- Holds one end of a well plate on a rack that is turned upside down; slid open and shut with a finger.
- Datum: axis of the post it slides on, at the clip's underside; x points away from the plate.
- Support: a flat face 8 mm across below, and a washer 8 mm across above, pressing with 22.5 N. Between them stands a shoulder 4 mm across, which guides the clip and stops it both ways.
- Sides: a channel 19 mm wide, from x = -8.3 to 7. The clip must not turn in it.
- Plate: flange edge at x = -8.6, level with the underside. The wall above it lies at -10.2 to -11.2. When open, the clip clears x = -8.3.
- Loads: about 8 N up from the flange; a level 50 N finger push at mid-grip.
- Wiped with water or ethanol.
- 600 a year, without costly tooling.

Stainless 304 sheet, 0.8 mm thick, is laser cut and bent twice, which needs no stamping die. The width of 18.5 mm leaves 0.25 mm each side in the channel, which keeps the clip from turning.

The slot is 4.4 mm wide and 10 mm long. On the 4 mm shoulder that gives 5 mm outward and 1 mm inward from the place where the nose meets a wall at -10.2. The inward part follows the wall to -11.2, and fully open the nose clears the nest by 3 mm.

The nose rises at 20 degrees to ride over the flange. It is only 1.1 mm long, so that the flat behind it still lies on the flange. That is too short for a press brake's V-die, which wants about 3 mm in this sheet, so the nose is pressed between two small steel blocks cut to its angle. They cost little; the tab is bent in a common V-die.

At the other end a tab turns up 7.5 mm for the finger. A 50 N push, about 4 mm above the sheet's middle, puts 50 x 4 / 1.5 = 133 MPa in the strips beside the slot, which 304 stands.

The model, in CadQuery:

```python
"""Clip."""

from math import cos, radians, sin, tan
import cadquery as cq

CLIP_W, CLIP_T, BEND_R, CLIP_CORNER_R, NOSE_CORNER_R = 18.5, 0.8, 0.8, 1, 0.5
TAB_X, TAB_H = 10.5, 7.5
KINK_X, NOSE_ANGLE = -9.2, 20
NOSE_L = 1.1  # as short as can be formed, so that the flat behind it lies on the plate's flange
SLOT_W, STROKE = 4.4, 5
FOLLOW = 1  # further in, until the nose meets a wall at x = -11.2
SHOULDER_D = 4


def slot_plan():
    """The slot's ends stop the clip on the shoulder."""
    return (
        cq.Workplane("XY")
        .center((FOLLOW - STROKE) / 2, 0)
        .slot2D(STROKE + FOLLOW + SHOULDER_D, SLOT_W)
    )


nose = radians(NOSE_ANGLE)
tip = (KINK_X - NOSE_L * cos(nose), NOSE_L * sin(nose))
profile = [
    tip,
    (KINK_X, 0),
    (TAB_X, 0),
    (TAB_X, TAB_H),
    (TAB_X - CLIP_T, TAB_H),
    (TAB_X - CLIP_T, CLIP_T),
    (KINK_X + CLIP_T * tan(nose / 2), CLIP_T),
    (tip[0] + CLIP_T * sin(nose), tip[1] + CLIP_T * cos(nose)),
]
clip = cq.Workplane("XZ").polyline(profile).close().extrude(CLIP_W / 2, both=True)

# bends, inside and outside
clip = clip.edges("|Y").filter(lambda e: abs(e.Center().z - CLIP_T) < 0.01).fillet(BEND_R)
clip = clip.edges("|Y").filter(lambda e: abs(e.Center().z) < 0.01).fillet(BEND_R + CLIP_T)

# corners of the tab and of the nose
clip = clip.faces(">Z").edges("|X").fillet(CLIP_CORNER_R)
clip = clip.faces("<X").edges("not |Y").fillet(NOSE_CORNER_R)

result = clip.cut(slot_plan().extrude(CLIP_T))
```
